A suction valve's plastic body is pushed from inside through a 24.5 mm hole in the wall of a prosthetic socket, and must be held from outside. Measured from the flat on the polycarbonate wall, its M24 × 1 thread stands 7 mm proud, and a 42 mm cap later screws down to that same 7 mm. Tightening has to squeeze an O-ring under the body's inner flange by 0.35 mm; otherwise the only load is 0.3 bar of suction. The place is damp with sweat, and the yearly need is 2,000.

This fastener only has to compress a thin O-ring, so a metal nut would add weight without need. I turn it from acetal bar, which doesn't corrode in sweat and is kind to the polycarbonate it turns against.

It is a plain ring 34 mm across and 6 mm high, threaded M24 × 1 right through. That gives six turns of thread and leaves 1 mm under the cap, so the cap never lands on it. The 42 mm cap hides it from straight ahead; from the side its rim shows in the 7 mm between cap and wall. Its foot bears from the edge of the 24.5 mm hole out to 33 mm, a band 4.2 mm wide.

Both outer edges have 0.5 mm chamfers. There are no spanner flats: a 0.35 mm squeeze needs only hand force on the rim. The whole piece comes off the lathe with no milling.

The part in CadQuery (millimetres):

```python
"""Valve nut."""

import cadquery as cq

VALVE_NUT = ((12, 0), (16.5, 0), (17, 0.5), (17, 5.5), (16.5, 6), (12, 6))

result = (
    cq.Workplane("XZ")
    .polyline(VALVE_NUT)
    .close()
    .revolve(360, (0, 0, 0), (0, 1, 0))
)
```
